This housing holds the springs that help a robot's shoulder lift. It swings through 35 degrees on two trunnion pins while two rods pull out of its front.

Datum: the trunnion axis, x rearward, z across the rods.
- Rods: at z ±73. Each runs in a bronze bush pressed into the front wall: seat 48 mm across and 16 long, 54 collar outside, 46 tail inside.
- Springs: three nested on each rod, 121, 90 and 63 outside. With the rods fully in, each is 391 long. Their rear seats are 116 across, stepped 4 mm from spring to spring, and end at x 142.
- Trunnions: 40 mm stub pins, each held by an M12 screw, from bearings centred 114 mm either side of the middle. The posts' inner faces are 188 apart.
- Rear: a flat plate closes both spring rooms and must come off.

The springs push forward with up to 20.5 kN together. Outdoor-grade dust and splash. 1,000 a year.

Two long pots joined side by side, with bosses on the flanks, make a sand casting with two plain cores. Ductile iron stands the swinging load.

The bores stay as cast at 128 mm, because the springs are guided at their ends: 3.5 mm is left round the largest spring and 6 round the seats. Steps of 4 mm in the front wall centre each spring and match the seats. The rear face at x 145 clears the seats by under 3 mm, so the housing is no longer than the springs need.

Between the bores only 146 − 128 = 18 mm of metal remains, too little for a through axle. Each trunnion pin therefore sits in its own blind bore, 40 across and 30 deep, in a boss 83 mm across at its face. The bosses' faces are 176 apart, 6 mm clear of each post.

The barrels' walls are 10 mm at the front and 6 behind. 10.3 kN over the thinner section's 2,500 mm² is only 4 MPa, so casting sets them. Eight M10 threads in lugs outside the bores hold the rear plate.

The part in build123d (millimetres):

```python
"""Balancer housing."""

import math
from functools import cache
from typing import NamedTuple
from build123d import *

class Cut(NamedTuple):
    """A machined feature. Its spots are (y, z), (x, z) or (x, y) on a face that looks along X, Y or Z."""

    kind: str  # face, pad, window, seat, back (of a flange), slot, funnel, drill, sink, countersink, ream or tap
    name: str
    way: str  # where the face looks
    level: float  # where the face lies on that axis
    spots: list
    size: float | tuple  # diameter; length and width of a pad or slot
    depth: float = 0
    over: float = 0  # metal that stands over the face
    core: float = 0  # the cast hole in a seat
    boss: float = 0  # the spigot that a seat leaves standing
    fine: float = 0  # a thread's pitch, if it isn't the coarse one
    flat: bool = False  # a tapped hole with a flat floor, where a drill's point has no room

    @property
    def pitch(self):
        return self.fine or PITCH[self.size]


def four(u, v, centre=(0, 0)):
    return [(centre[0] + a * u, centre[1] + b * v) for a, b in ((1, 1), (-1, 1), (-1, -1), (1, -1))]


def oblong(u0, u1, v0, v1, radius=0):
    return [(u0, v0, radius), (u1, v0, radius), (u1, v1, radius), (u0, v1, radius)]


DRAFT = 1.5
LEAD_IN = 0.5
DRILL_POINT = 140
CENTRE = [(0, 0)]
PITCH = {3: 0.5, 4: 0.7, 5: 0.8, 6: 1, 8: 1.25, 10: 1.5, 12: 1.75, 16: 2, 24: 3}
CLEAR = {3: 3.4, 4: 4.5, 5: 5.5, 6: 6.6, 8: 9, 10: 11, 12: 13.5, 16: 17.5}
BACK_FACING = 10
BARREL_UP, BARREL_FRONT, BARREL_FLOOR, BARREL_REAR, TRUNNION_FACE = 73, -283, -259, 145, 88
BARRELS = [(0, BARREL_UP), (0, -BARREL_UP)]
BARREL = [(0, -288), (34, -286), (37, -281), (74, -279, 22), (74, -202, 20), (70, -190, 20), (70, BARREL_REAR + 3), (0, BARREL_REAR + 5)]
BARREL_BORE, SPRING_STEP, BUSH_SEAT = 128, 4, 48  # each spring stands in a step of its own, in the floor and on the seat
BARREL_ROOM = [(0, -340), (20, -340), (20, BARREL_FLOOR - 2 * SPRING_STEP), (33.5, BARREL_FLOOR - 2 * SPRING_STEP), (33.5, BARREL_FLOOR - SPRING_STEP), (46.5, BARREL_FLOOR - SPRING_STEP),
               (46.5, BARREL_FLOOR), (62, BARREL_FLOOR), (BARREL_BORE / 2, BARREL_FLOOR + 20), (BARREL_BORE / 2, 220), (0, 220)]
BARREL_LUGS = [(oblong(114, 151, z - 17, z + 17, 7), 88) for z in (BARREL_UP, -BARREL_UP)] + [(oblong(92, 151, z - 14, z + 14, 7), 60) for z in (132, -132)]
BARREL_BOSSES = [((0, 0), 44, TRUNNION_FACE + 3), ((-225, 0), 16, 62), ((76, -124), 16, 62), ((78, 0), 14, 55)]
END_SCREWS = four(74, BARREL_UP) + four(46, 131)
BALANCER_CUTS = [
    *[cut for way, side in (("+Y", 1), ("-Y", -1)) for cut in (
        Cut("seat", "trunnion face", way, side * TRUNNION_FACE, CENTRE, 92, over=3, core=30),
        Cut("seat", "trunnion bore", way, side * TRUNNION_FACE, CENTRE, 40, 30),
        Cut("tap", "trunnion screw", way, side * (TRUNNION_FACE - 30), CENTRE, 12, 25))],
    Cut("face", "end face", "+X", BARREL_REAR, CENTRE, (220, 340), over=6),
    Cut("tap", "end plate screws", "+X", BARREL_REAR, END_SCREWS, 10, 18),
    Cut("seat", "bush faces", "-X", BARREL_FRONT, BARRELS, 78, over=5, core=40),
    Cut("seat", "bush bores", "-X", BARREL_FRONT, BARRELS, BUSH_SEAT, 17, core=40),
]
WAYS = {sign + name: Vector(*(way * (name == n) for n in "XYZ")) for name in "XYZ" for sign, way in (("+", 1), ("-", -1))}


def facing(way, level, at=(0, 0), spin=0):
    """The place on a face whose z looks that way."""
    origin = {"X": (level, *at), "Y": (at[0], level, at[1]), "Z": (*at, level)}[way[1]]
    return Location(Plane(origin, x_dir=WAYS["+Z" if way[1] == "X" else "+X"], z_dir=WAYS[way])) * Rot(0, 0, spin)


def across(axis, level):
    return {"X": Plane.YZ.offset(level), "Y": Plane.XZ.offset(-level), "Z": Plane.XY.offset(level)}[axis]


def outline(corners):
    """A face through the corners (u, v), or (u, v, radius) where they are rounded; a radius shrinks to the room it has."""
    points = [Vector(*corner[:2]) for corner in corners]
    if sum(a.cross(b).Z for a, b in zip(points, points[1:] + points[:1])) < 0:
        return outline(corners[::-1])
    sides = [b - a for a, b in zip(points, points[1:] + points[:1])]
    bends = [math.radians(sides[k - 1].get_angle(side)) for k, side in enumerate(sides)]
    wanted = [sum(corner[2:]) * math.tan(bend / 2) for corner, bend in zip(corners, bends)]
    room = [(side.length - 0.4) / (a + b) if a + b else 1 for side, a, b in zip(sides, wanted, wanted[1:] + wanted[:1])]
    backs = [back * min(1, room[k - 1], room[k]) for k, back in enumerate(wanted)]
    ends = [(point - sides[k - 1].normalized() * backs[k], point + sides[k].normalized() * backs[k]) for k, point in enumerate(points)]
    edges = []
    for k, (start, end) in enumerate(ends):
        edges.append(Edge.make_line(ends[k - 1][1], start))
        if backs[k]:
            edges.append(Edge.make_tangent_arc(start, sides[k - 1], end))
    return Face(Wire(edges))


def block(axis, corners, start, end, edge=0, draft=DRAFT):
    """An outline drawn along an axis. It narrows by the draft, and its far edge is rounded."""
    face, way = across(axis, start) * outline(corners), WAYS[("+" if end > start else "-") + axis]
    with BuildPart() as part:
        extrude(face if face.normal_at().dot(way) > 0 else -face, abs(end - start), taper=draft)
        if edge:
            fillet(part.faces().sort_by(Axis((0, 0, 0), way))[-1].edges(), edge)
    return part.part


def parted(axis, corners, low, parting, high, edge=0):
    """A block with draft both ways from its parting."""
    return block(axis, corners, parting, low, edge) + block(axis, corners, parting, high, edge)


def spun(axis, corners, at=(0, 0)):
    """A profile (radius, place along the axis) turned about an axis through at."""
    with BuildPart() as part:
        revolve(Plane.XZ * outline(corners), Axis.Z)
    return facing("+" + axis, 0, at) * part.part


def boss(axis, at, radius, start, end, edge=3):
    return spun(axis, [(0, start), (radius, start), (radius - abs(end - start) * math.tan(math.radians(DRAFT)), end, edge), (0, end)], at)


def drilled(d, depth, flat=False):
    return [(d / 2, -depth), (0, -depth if flat else -depth - d / 2 / math.tan(math.radians(DRILL_POINT / 2)))]


def swept(cut):
    """What the tools take away at one spot of a cut, under z = 0."""
    kind, size, depth, top = cut.kind, cut.size, cut.depth, cut.over + 0.01
    with BuildPart() as part:
        if isinstance(size, tuple):
            with BuildSketch(Plane.XY.offset(-depth)):
                if kind == "slot":
                    SlotOverall(*size)
                elif kind == "funnel":
                    Polygon((size[0] / 2, 0), (0, size[1] / 2), (-size[0] / 2, 0), (0, -size[1] / 2))
                else:
                    RectangleRounded(*(size[::-1] if cut.way[1] == "X" else size), {"pad": 10, "window": 3, "face": 1}[kind])
            extrude(amount=depth + top)
        elif kind == "back":
            revolve(Plane.XZ * outline(oblong(cut.boss / 2, size / 2, -depth - BACK_FACING, -depth)), Axis.Z)
        else:
            r = size / 2
            if kind == "tap":
                core = size - cut.pitch
                wall = [(r, top), (r, -depth), (core / 2, -depth), *drilled(core, depth + 2 * cut.pitch, cut.flat)]
            elif kind == "drill" or kind == "ream" and size <= 25:
                wall = [(r, top), *drilled(size, depth)]
            elif kind == "countersink":
                rim, hole = 1.12 * size, CLEAR[size] / 2
                wall = [(rim, top), (rim, 0), (hole, hole - rim), *drilled(2 * hole, depth)]
            elif kind == "ream":
                wall = [(r, top), (r, -depth), (r - 0.15, -depth), (r - 0.15, -depth - 1), (0, -depth - 1)]
            elif kind == "seat" and depth > 2:
                wall = [(r + LEAD_IN, top), (r + LEAD_IN, 0), (r, -LEAD_IN), (r, -depth), (0, -depth)]
            else:
                wall = [(r, top), (r, -depth), (cut.boss / 2, -depth)]
            revolve(Plane.XZ * outline([(cut.boss / 2, top), *wall]), Axis.Z)
    return part.part


def machine(cuts):
    """Takes the cuts from the piece that is being built: the faces and seats one by one, then the counterbores, then the holes."""
    holes = [[cut for cut in cuts if cut.kind in kinds] for kinds in (("sink", "countersink", "ream", "slot"), ("drill", "tap"))]
    for batch in [[cut] for cut in cuts if cut.kind in ("face", "pad", "window", "seat", "back", "funnel")] + holes:
        if batch:
            add([facing(cut.way, cut.level, at) * tool for cut in batch for tool in [swept(cut)] for at in cut.spots], mode=Mode.SUBTRACT)


@cache
def balancer_skin():
    with BuildPart() as skin:
        add([spun("X", BARREL, at) for at in BARRELS])
        add(parted("Y", oblong(-268, BARREL_REAR + 4, -30, 30, 6), -26, 0, 26))
        add([parted("Y", corners, -half, 0, half, 4) for corners, half in BARREL_LUGS])
        for at, radius, half in BARREL_BOSSES:
            add(boss("Y", at, radius, 0, half) + boss("Y", at, radius, 0, -half))
        add([boss("Y", (0, 0), 16, side * (TRUNNION_FACE + 4), side * (TRUNNION_FACE - 24), 4) for side in (1, -1)], mode=Mode.SUBTRACT)
    return skin.part


def balancer_rooms():
    return [spun("X", BARREL_ROOM, at) for at in BARRELS]


@cache
def make_balancer_housing():
    with BuildPart() as housing:
        add(balancer_skin())
        add(balancer_rooms(), mode=Mode.SUBTRACT)
        machine(BALANCER_CUTS)
    return housing.part


result = make_balancer_housing()
```
